Keep spray out where the lead leaves a model car's steering servo, and keep a tug on the lead from chafing it.

The lead is flat: three wires of 1.2 mm side by side at 1.2 mm pitch. It passes through a notch in the end wall, 5.3 mm wide and 2.7 mm high. The wall is 1.16 mm thick there. The notch is open at the bottom until a flat cover closes it; that cover's seal cord runs under the notch. Zero height is the cover's face, and the lead's centre lies 1.5 mm above it.

There is 2 mm of room inside the wall. Outside, the part may stand out by 5 mm and be 10 mm wide. Expect mud, water and some grease. Quantity is 50,000 a year.

The cover closes the notch, so the cover can also do the squeezing. The neck is 5.6 x 3 mm, 0.3 mm larger than the notch each way, and closing the case presses it onto the wall and around the lead. NBR stands the grease.

The underside of the neck and flanges is flat, so it lies on the cover and its seal cord without a step.

A flange on each side of the wall, 0.9 mm thick and 7.4 mm wide, stops the grommet being pulled out or pushed in. The neck is 0.05 mm longer than the wall, so the flanges do not bind as it goes in.

Outside, a 3 mm tail supports the wires where they bend and tapers slightly. In all it stands out by about 4 mm.

The way through follows the lead's own outline, three rounds joined by a web. An oval hole would leave channels for water. Compression moulding with a side core forms it.

CAD program (FreeCAD, mm):

```python
"""Grommet. From the wall's inner face outward along x, flat underneath"""

import math
import FreeCAD as App
import Part
from FreeCAD import Vector

LENGTH = 40.7
DRAFT = 0.5
LOWER_SEAM = 3.2
UPPER_SEAM = 24.4
DECK_Z, DECK_T = 22.5, 1.3
DECK_UNDER = DECK_Z - DECK_T
ROOM_END = 18.85
WIRE_D = 1.2
GROMMET_W = 5.6
GROMMET_H = 3
GROMMET_FLANGE = 0.9
GROMMET_TAIL = 3


def tan(degrees):
    return math.tan(math.radians(degrees))


def lean(height):
    """How far a drafted wall moves over that height."""
    return height * tan(DRAFT)


FOOT_INSET = lean(UPPER_SEAM - LOWER_SEAM)  # the middle case narrows toward the cover
FOOT_ROOM = lean(DECK_UNDER - LOWER_SEAM)
GROMMET_X = ROOM_END + FOOT_ROOM  # inner face of the end wall
GROMMET_NECK = LENGTH / 2 - FOOT_INSET - GROMMET_X + 0.05


def lead_section(x):
    """The flat lead in the grommet: three rounds and the webs between them."""
    r = WIRE_D / 2
    web = WIRE_D / 4
    near = math.sqrt(r**2 - web**2)  # where the web leaves the middle round
    far = WIRE_D - near  # where it meets the outer one

    def point(y, z):
        return Vector(x, y, GROMMET_H / 2 + z)

    edges = [
        Part.Arc(point(far, -web), point(WIRE_D + r, 0), point(far, web)),
        Part.LineSegment(point(far, web), point(near, web)),
        Part.Arc(point(near, web), point(0, r), point(-near, web)),
        Part.LineSegment(point(-near, web), point(-far, web)),
        Part.Arc(point(-far, web), point(-WIRE_D - r, 0), point(-far, -web)),
        Part.LineSegment(point(-far, -web), point(-near, -web)),
        Part.Arc(point(-near, -web), point(0, -r), point(near, -web)),
        Part.LineSegment(point(near, -web), point(far, -web)),
    ]
    return Part.Face(Part.Wire([e.toShape() for e in edges]))


def tail_section(x, inset):
    """Outline of the tail, a rounded rectangle drawn in by the inset."""
    y = GROMMET_W / 2 - WIRE_D / 2
    z = GROMMET_H / 2 - WIRE_D / 2
    r = WIRE_D / 2 - inset
    corners = []
    for cy, cz, start in ((y, z, 0), (-y, z, 90), (-y, -z, 180), (y, -z, 270)):
        corners.append([
            Vector(
                x,
                cy + r * math.cos(math.radians(start + turn)),
                GROMMET_H / 2 + cz + r * math.sin(math.radians(start + turn)),
            )
            for turn in (0, 45, 90)
        ])
    edges = []
    for i, corner in enumerate(corners):
        edges.append(Part.Arc(*corner).toShape())
        edges.append(Part.LineSegment(corner[2], corners(i) if callable(corners) else corners[(i + 1) % 4][0]).toShape())
    return Part.Wire(edges)


neck = Part.makeBox(GROMMET_NECK, GROMMET_W, GROMMET_H, Vector(0, -GROMMET_W / 2, 0))
flange_w = GROMMET_W + 2 * GROMMET_FLANGE
flanges = [
    Part.makeBox(GROMMET_FLANGE, flange_w, GROMMET_H + GROMMET_FLANGE, Vector(x, -flange_w / 2, 0))
    for x in (-GROMMET_FLANGE, GROMMET_NECK)
]
tail_x = GROMMET_NECK + GROMMET_FLANGE
tail = Part.makeLoft(
    [tail_section(tail_x, 0), tail_section(tail_x + GROMMET_TAIL, GROMMET_TAIL * tan(1.5))],
    True,
    True,
)
lead = lead_section(-LENGTH / 4).extrude(Vector(LENGTH / 2, 0, 0))

grommet = neck.multiFuse(flanges + [tail]).removeSplitter()
grommet = grommet.cut(lead).removeSplitter()

result = grommet
Part.show(result)
```
